A robot arm needs a pedestal body that continues a cell frame of slotted aluminium profile, 8 mm slots at 40 mm pitch, and holds a mounting plate 200 mm above the frame. With the column's centre as datum, eight M8 screws come down through the plate at (±20, ±60) and (±60, ±20) mm and reach 14.4 mm into the column. A 40 mm post stands against the face at x = 80 mm; a tie plate joins the two by an M8 slot nut in the front face (y = −80 mm), at x = 60 mm and 163 mm up. The arm tips the plate with 252 N m when level and up to 587 N m in an emergency stop. We need 3,000 a year for indoor cells with coolant mist.

The column has to offer the frame's slots on its sides, so a slotted extrusion in 6063-T6 does the job once sawn to length, drilled and tapped at both ends. A welded box would need the slots added.

The section is 160 mm square with four slots a side, which puts one at x = 60 mm for the tie plate. A hollow core 106 mm wide takes out metal near the middle, where it adds little stiffness, and three cells along each side lighten the section between the slots.

The eight screws land behind the slots, where the section is solid between slot floor, cells and core. At least 3 mm of metal is left round each M8 thread. In a stop the outermost screw sees up to 587,000 × 63 / 16,000 = 2.3 kN, taking the sum of squared distances as 4 × 60² + 4 × 20² mm². The threads are 18 mm long, so the screws never reach their end, and the drill runs 2.5 mm deeper for the tap.

The foot needs a hold of its own, as the tie plate's single M8 is none against 587 N m. The bottom face therefore has the same eight M8 threads, 18 mm long, for sunk M8 × 30 screws that come up through a 16 mm foot plate bolted to the frame. The column is sawn to 200 − 16 = 184 mm, so that the mounting plate stays 200 mm above the frame.

The foot plate is asked of the frame's designer: 240 mm square and 16 mm thick, with eight 9 mm holes that match the threads and are countersunk from below. Eight M8 bolts at (±100, ±20) and (±20, ±100) mm hold it to the frame, and see up to 587,000 × 102 / 41,600 = 1.4 kN each. Its corner beyond x = 79 mm and y = −39 mm is cut away to leave the post its place. It is screwed to the column first and then bolted down.

The model, in build123d:

```python
"""Column."""

import math
from types import SimpleNamespace as Sizes
from build123d import *

PITCH = {2: 0.4, 2.5: 0.45, 3: 0.5, 4: 0.7, 5: 0.8, 6: 1, 8: 1.25}
COLUMN_WIDE = 160
COLUMN_HIGH = 200  # the column's top, above the frame at z = 0
FOOT_PLATE = 16  # thickness of the plate between frame and column
SLOT_PITCH = 40
SLOT = Sizes(mouth=8, lip=4.5, wide=20, deep=12)  # groove 8 of the 40 mm profile series


def broken(points):
    """A closed outline; a third number on a corner chamfers it by so much."""
    out = []
    for before, here, after in zip(points[-1:] + points[:-1], points, points[1:] + points[:1]):
        for other in (before, after) if len(here) == 3 else (None,):
            share = here[2] / math.dist(here[:2], other[:2]) if other else 0
            out.append(tuple(here[i] + ((other or here)[i] - here[i]) * share for i in (0, 1)))
    return out


def outline(points, plane=Plane.XY):
    return plane * Face(Wire.make_polygon(broken(points)))


def half_section(points):
    """The sketch of a round piece, from (radius, z)."""
    return outline(points, Plane.XZ)


def tapped(place, m, length, pitch=None, through=False, sink=0):
    pitch = pitch or PITCH[m]
    return Sizes(place=place, d=round(m - pitch + 0.001, 2 if m < 3 else 1), depth=length + 2 * pitch, sink=sink, ream=False, tip=0, tap=m, pitch=pitch, length=length, through=through)


def drills(holes):
    """What those holes take away."""
    solids = []
    for h in holes:
        mouth = (h.tap or h.d) / 2
        side = [(h.d / 2, -h.depth)] + ([(h.d / 2, -h.length), (mouth, -h.length)] if h.tap else [])
        side += [(mouth, mouth - h.sink / 2), (h.sink / 2 + 0.2, 0.2)] if h.sink else [(mouth, 0.2)]
        solids.append(h.place * Solid.revolve(half_section([(0, -h.depth - h.tip), *side, (0, 0.2)]), 360, Axis.Z))
    return solids


def slot_places(wide):
    return [SLOT_PITCH * (k + 0.5) - wide / 2 for k in range(wide // SLOT_PITCH)]


def four_sides(points):
    return [[tuple(round(v, 3) for v in (Rot(0, 0, a) * Pos(x, y)).position)[:2] for x, y in points] for a in (0, 90, 180, 270)]


def profile_outline(wide):
    """A square aluminium profile with T-slots on all sides."""
    half = [(SLOT.mouth / 2, 0), (SLOT.mouth / 2, SLOT.lip), (SLOT.wide / 2, SLOT.lip), (SLOT.wide / 2, SLOT.lip + 2), (SLOT.mouth / 2 + 0.5, SLOT.deep)]
    slot = [(-x, y) for x, y in half] + half[::-1]
    side = [(2 - wide / 2, 0), *((at + x, y) for at in slot_places(wide) for x, y in slot), (wide / 2 - 2, 0)]
    return [p for points in four_sides([(x, y - wide / 2) for x, y in side]) for p in points]


def column_voids():
    """The column's hollows"""
    edge, core = COLUMN_WIDE / 2, COLUMN_WIDE / 2 - 27
    cell = [(-6, 4), (6, 4), (6, 8), (13, 15), (13, 23), (-13, 23), (-13, 15), (-6, 8)]
    cells = [c for at in (-SLOT_PITCH, 0, SLOT_PITCH) for c in four_sides([(at + x, y - edge) for x, y in cell])]
    return [broken([(-core, -core, 6), (core, -core, 6), (core, core, 6), (-core, core, 6)]), *cells]


COLUMN_SCREWS = [p for side in four_sides([(x, (SLOT_PITCH - COLUMN_WIDE) / 2) for x in (-SLOT_PITCH / 2, SLOT_PITCH / 2)]) for p in side]


def column_threads():
    """In the top for the mounting plate, and in the bottom for the foot plate"""
    ends = (Pos(0, 0, COLUMN_HIGH), Pos(0, 0, FOOT_PLATE) * Rot(180, 0, 0))
    return [tapped(end * Pos(x, y, 0), 8, 18) for end in ends for x, y in COLUMN_SCREWS]


with BuildPart() as column:
    extrude(outline(profile_outline(COLUMN_WIDE), Plane.XY.offset(FOOT_PLATE)), COLUMN_HIGH - FOOT_PLATE, dir=(0, 0, 1))
    extrude([outline(void) for void in column_voids()], COLUMN_HIGH, dir=(0, 0, 1), mode=Mode.SUBTRACT)
    add(drills(column_threads()), mode=Mode.SUBTRACT)

result = column.part
```
